- Part: the broad shell segment of a langoustine-tail finger, which covers the lips of both its neighbours. Datum: the first hinge's axis, x toward the fingertip, z toward the back.
- Hinges: 2 x 18 mm pins at x = 0 and x = 7.5, each held fast in the neighbour's lip.
- Lip at x = 0: 13.4 mm wide, 6 mm radius. Travel -16 to +8 degrees.
- Lip at x = 7.5: 13.6 mm wide, 6 mm radius. Travel -8 to +17 degrees.
- Stops: the back plates meet at the open end of both travels. At +8 degrees two lugs on the root, 3 wide and 2 high, centred 4.1 mm either side and 7.8 below the axis, push here with 42 N in all. Their faces are then 2.7 mm ahead of the axis.
- Tendon: crosses 8.2 mm below the axis at up to 40 N.
- Return: a 1 mm elastic cord, tied down on the back.
- Two a finger pair, 20 a year.

Both neighbours turn inside this piece, so it is an arched shell with 1.2 mm walls and no lip of its own. It clears each lip by 0.3 mm.

The pins turn in 2.1 mm holes. A bare wall would give them only 1.2 mm of bearing, so each ear has a tapered knob that brings the width to 18 mm, flush with the pin's ends.

A rib 2.2 mm thick and 2.8 high ties the side plates together. It carries the tendon's 1.2 mm eye, countersunk on both faces so that the line meets no sharp edge. Its front face also takes the root's lugs at the shut stop. The front edge of the back plate is angled to butt at -16 degrees, and the corner below it is cut by 1.2 mm so that it passes the root.

Two 0.8 mm holes in the back take the lashing for the elastic. PETG is printed with the rear rim down, on which it stands flat, as the side plates' tips end 1 mm short of it. Supports go under the rib, which spans 13 mm at 5.1 mm above the bed, and the holes are drilled in a jig to keep both hinges parallel.

The part in build123d (millimetres):

```python
"""Segment 2. The broad segment, which overlaps both its neighbours."""

import math
from build123d import *

WALL = 1.2
LAP = 2.5
RELIEF = 0.3
PITCH = (25.5, 7.5, 10.5, 9.5, 9, 12.5)  # apex to J1, J1 to J2 ... J5 to J6
BACK = (7.5, 7.5, 7, 6.4, 5.6, 4.8)  # height of the back over J1 to J6
HALF = (8.2, 8.3, 8.1, 7.3, 7.1, 6.1)  # half the width at J1 to J6
PIN_L = (18, 18, 18, 16, 16, 14)
KNOB_R, KNOB_TAPER = 1.7, 15  # the knob on each ear, in which the pin ends flush
HEEL_CUT = 1.2
PIN_RUN = 2.1
OPEN = (-16, -8, 0, 2, -6, -14)  # bend of J1 to J6 where the back plates butt
SHUT = (8, 17, 31, 35, 39, 33)  # and where the side plates butt, or at J1 the ribs: the last two links hook under what they hold
EYE = (8.3, 8.2, 7.3, 6.8, 6.2, 5.2, 3.7)  # tendon under the hinge line, root to fan
EYE_D, EYE_SINK_D, EYE_SINK, RIB_RIM, RIB_FROM, RIB_TO = 1.2, 1.7, 0.15, 1.6, 0.3, 3.3  # belly rib
MID_RIB_X, MID_RIB_T = 3.8, 2.2  # the second segment's rib
BELLY = (None, 19, 18.5, 16.5, 14, 12, 9)  # depth at which the side plates would meet
PLATES = {1: (7.5, (0.6, -10.4), (9, -11.9), -10.7),
          2: (6.5, (6.9, -9.8), (12, -12), -11),
          3: (6.5, (8.4, -8.3), (11.2, -9.7), -9),
          4: (5, (8.1, -6.7), (10.8, -7.9), -7.3),
          5: (3.5, (8.1, -5.3), (10.8, -6.3), -4.4)}
LASH_X = (None, 4.1, 6, 6, 6, 6, 6)  # where the elastic is tied down
LASH_Y = 1.1
LASH_HOLE = 0.8
FAN_WAIST = (5.9, 4.6)


def section(half, top, bottom):
    """A shell's outline across its length: half an ellipse above the hinge line, and half of another below."""
    turns = [math.radians(a) for a in range(-90, 270, 15)]
    points = [Vector(half * math.cos(t), (top if math.sin(t) > 0 else bottom) * math.sin(t)) for t in turns]
    return Face(Wire([Edge.make_spline(points, periodic=True, parameters=list(range(len(points) + 1)))]))


def hull(rows, ruled=False):
    """A body along x through rows of (x, half width, height, depth)."""
    return Solid.make_loft([(Plane.YZ.offset(x) * section(*sizes)).outer_wire() for x, *sizes in rows], ruled)


def grown(rows, by):
    return [(x, *(size + by for size in sizes)) for x, *sizes in rows]


def rim(bend, z):
    """The point at height z on the neighbour's rim, when the hinge is bent so far."""
    return (LAP - z * math.sin(math.radians(bend))) / math.cos(math.radians(bend)), z


def heel(j):
    """Where the faces for the open stop and the shut stop of hinge j meet."""
    return rim(OPEN[j], LAP * math.sin(math.radians(OPEN[j] + SHUT[j]) / 2) / math.cos(math.radians(SHUT[j] - OPEN[j]) / 2))


def waist(k):
    """Half width and height of segment k at its lashing."""
    return FAN_WAIST if k == 6 else ((HALF[k - 1] + HALF[k]) / 2 + 0.15, (BACK[k - 1] + BACK[k]) / 2 + (0.4 if k == 1 else 0.1))


def plated(rows, outline, pads):
    """The body through the rows, cut to its side outline, with raised pads."""
    with BuildPart() as plate:
        add(hull(rows))
        extrude(outline, amount=12, both=True, mode=Mode.INTERSECT)
    with BuildPart() as relief:
        add(hull(grown(rows, RELIEF)))
        extrude(pads, amount=12, both=True, mode=Mode.INTERSECT)
    return plate.part + relief.part


def keel(start, stop, width):
    """A leaf-shaped ridge on a side plate."""
    middle = Vector(start).add(Vector(stop)) / 2
    across = (Vector(stop) - Vector(start)).normalized().rotate(Axis.Z, 90) * width
    return Face(Wire([Edge.make_three_point_arc(start, middle - across * 0.35, stop), Edge.make_three_point_arc(stop, middle + across * 0.65, start)]))


def knobs(j, x):
    """The two knobs on the ears of hinge j."""
    high = PIN_L[j] / 2 - HALF[j] + WALL
    with BuildPart() as part:
        with Locations(*[Pos(x, side * PIN_L[j] / 2, 0) * Rot(-90 * side, 0, 0) for side in (-1, 1)]):
            Cone(KNOB_R + high * math.tan(math.radians(KNOB_TAPER)), KNOB_R, high, align=(Align.CENTER, Align.CENTER, Align.MAX))
    return part.part


def pin_hole(x, d):
    return Solid.make_cylinder(d / 2, 24, Plane((x, -12, 0), z_dir=(0, 1, 0)))


def eye_hole(k, front=RIB_FROM, rear=RIB_TO, mouth=EYE_SINK_D):
    """The tendon's eye through a rib, countersunk on both faces, with the tool's way to it; mouth is the rear one's size."""
    bore, sink = EYE_D / 2, EYE_SINK_D / 2
    with BuildPart() as part:
        with BuildSketch(Plane.XY.offset(-EYE[k])):
            Polygon((-LAP, 0), (rear, 0), (rear, mouth / 2), (rear - EYE_SINK, bore), (front + EYE_SINK, bore), (front, sink), (-LAP, sink), align=None)
        revolve(axis=Axis((0, 0, -EYE[k]), (1, 0, 0)))
    return part.part


def lash_holes(k):
    return [Solid.make_cylinder(LASH_HOLE / 2, 4, Plane((LASH_X[k], y, waist(k)[1] - 2))) for y in (-LASH_Y, LASH_Y)]


length, end, deep = PITCH[1], PITCH[1] + LAP, BELLY[1]
knee, bulge, tip, foot = PLATES[1]
rows = [(-3, HALF[0] - 0.1, BACK[0] - 0.1, deep), (0, HALF[0], BACK[0], deep), (LASH_X[1], *waist(1), deep), (length, HALF[1], BACK[1], deep), (end + 0.5, HALF[1] - 0.1, BACK[1] - 0.1, deep)]
front = [(-x, -z) for x, z in (rim(OPEN[0], -10), heel(0), rim(SHUT[0], knee))]
with BuildSketch(Plane.XZ) as outline:
    with BuildLine():
        Polyline((end, foot), (end, 10), *front)
        TangentArc(front[-1], bulge, tangent=(math.sin(math.radians(SHUT[0])), -math.cos(math.radians(SHUT[0]))))
        SagittaArc(bulge, tip, -0.3)
        Line(tip, (end, foot))
    make_face()
    chamfer(outline.vertices().sort_by_distance((*front[1], 0))[0], HEEL_CUT)
with BuildSketch(Plane.XZ) as pads:
    with Locations((LASH_X[1] - 0.6, 1.7)):
        RectangleRounded(3, 10, 1.4, align=(Align.MAX, Align.MIN))
    with Locations((LASH_X[1] + 0.6, 1.7)):
        RectangleRounded(4, 10, 1.9, align=(Align.MIN, Align.MIN))
    add([keel((length - 0.4, -1.9), (tip[0] - 0.6, tip[1] + 1.3), 1.8), keel((0.9, -1.9), (1.8, -10), 1.6)])
with BuildPart() as part:
    add([plated(rows, outline.sketch, pads.sketch), knobs(0, 0), knobs(1, length)])
    with BuildPart(mode=Mode.SUBTRACT):
        add(hull(grown(rows, -WALL), ruled=True))
        with Locations((MID_RIB_X, 0, -EYE[1])):
            Box(MID_RIB_T, 20, 2 * RIB_RIM - 0.4, mode=Mode.SUBTRACT)
    add([pin_hole(0, PIN_RUN), pin_hole(length, PIN_RUN), eye_hole(1, MID_RIB_X - MID_RIB_T / 2, MID_RIB_X + MID_RIB_T / 2), *lash_holes(1)], mode=Mode.SUBTRACT)

result = part.part
```
